- This part joins a gear motor to the worm housing of a camera lift and keeps the worm's front bearing in. 200 a year.
- Datum: the housing's front face, on the worm's axis.
- Housing: 28 mm bore, with M3 threads at ±13 mm both ways.
- Bearing: 15 x 28 x 7, angular contact, its outer face 4 mm below the datum. It needs about 0.1 mm of end float, and only its outer ring may be touched.
- Worm: its end is level with that bearing face and has a 6 mm bore for the motor's shaft, which must enter at least 13 mm.
- Motor: 28 mm in diameter, boss 11.9 x 2, four M2.5 threads on a 19 mm circle, shaft 23 mm long from its face. Torque 3 N m at peak.
- Thrust on the bearing, towards the motor: 1.3 kN when the lift is driven down onto an obstacle.
- Room: 18 mm from the axis to each side and above. Dry, greasy.

Thrust and shaft length settle this part. A 5 mm plate lets the 23 mm shaft enter the worm by 14 mm, past the 13 asked for.

The 1.3 kN arrives through a spigot 3.9 mm long, 0.1 short of the bearing. Its 27.9 mm outside enters the housing's bore. Its 25.5 mm inside keeps it off the inner ring. That rim has about 100 mm2, so it bears 13 MPa. Each corner screw then takes 325 N. The plate bends most across its middle, where the bore and two of the motor's screw holes leave 16 mm of its width. On each side of that line two screws hold 13 mm out and half the rim pushes 8.5 mm out, so 650 N with a lever of 4.5 mm bends the plate to about 43 MPa. Aluminium is enough.

The motor's screws enter from the spigot's side and are countersunk, so their heads lie inside the rim and clear of the worm. A 12 mm bore centres the motor's boss.

Everything lies square to two faces, so the flange is milled from plate: 34 mm square with 3 mm corners.

CAD program (CadQuery, mm):

```python
"""Motor flange."""

import cadquery as cq

CLEAR = {2.5: 2.9, 3: 3.4}  # ISO 273 medium
BEARINGS = {6902: (15, 28, 7)}  # bore, outside, width
BEARING_W = BEARINGS[6902][2]
BEARING_LIP = 24  # a shoulder that bears on the outer ring only
FLOAT = 0.2
BEARING_SEAT = BEARINGS[6902][1] - 0.02  # N7: the rings have a shoulder on one side only
UPPER_PIVOT = (-111, 97)
WORM_FRONT = 27
CRADLE_X = (-143, -73)
FLANGE_T = 5
FLANGE_HALF = 17
FLANGE_SCREW = 13
LIFT_MOTOR_PCD = 19


def make_motor_flange():
    """Its spigot holds the worm's front bearing in."""
    spigot = CRADLE_X[1] - UPPER_PIVOT[0] - WORM_FRONT - BEARING_W - FLOAT / 2
    return (
        cq.Workplane("XY")
        .rect(2 * FLANGE_HALF, 2 * FLANGE_HALF)
        .extrude(FLANGE_T)
        .edges("|Z")
        .fillet(3)
        .faces("<Z")
        .workplane()
        .circle((BEARING_SEAT - 0.1) / 2)
        .circle((BEARING_LIP + 1.5) / 2)
        .extrude(spigot)
        .faces(">Z")
        .workplane()
        .hole(12)
        .copyWorkplane(cq.Workplane("YX"))
        .polarArray(LIFT_MOTOR_PCD / 2, 0, 360, 4)
        .cskHole(CLEAR[2.5], 2.24 * 2.5, 90)
        .copyWorkplane(cq.Workplane("XY", origin=(0, 0, FLANGE_T)))
        .rarray(2 * FLANGE_SCREW, 2 * FLANGE_SCREW, 2, 2)
        .hole(CLEAR[3])
    )


result = make_motor_flange()
```
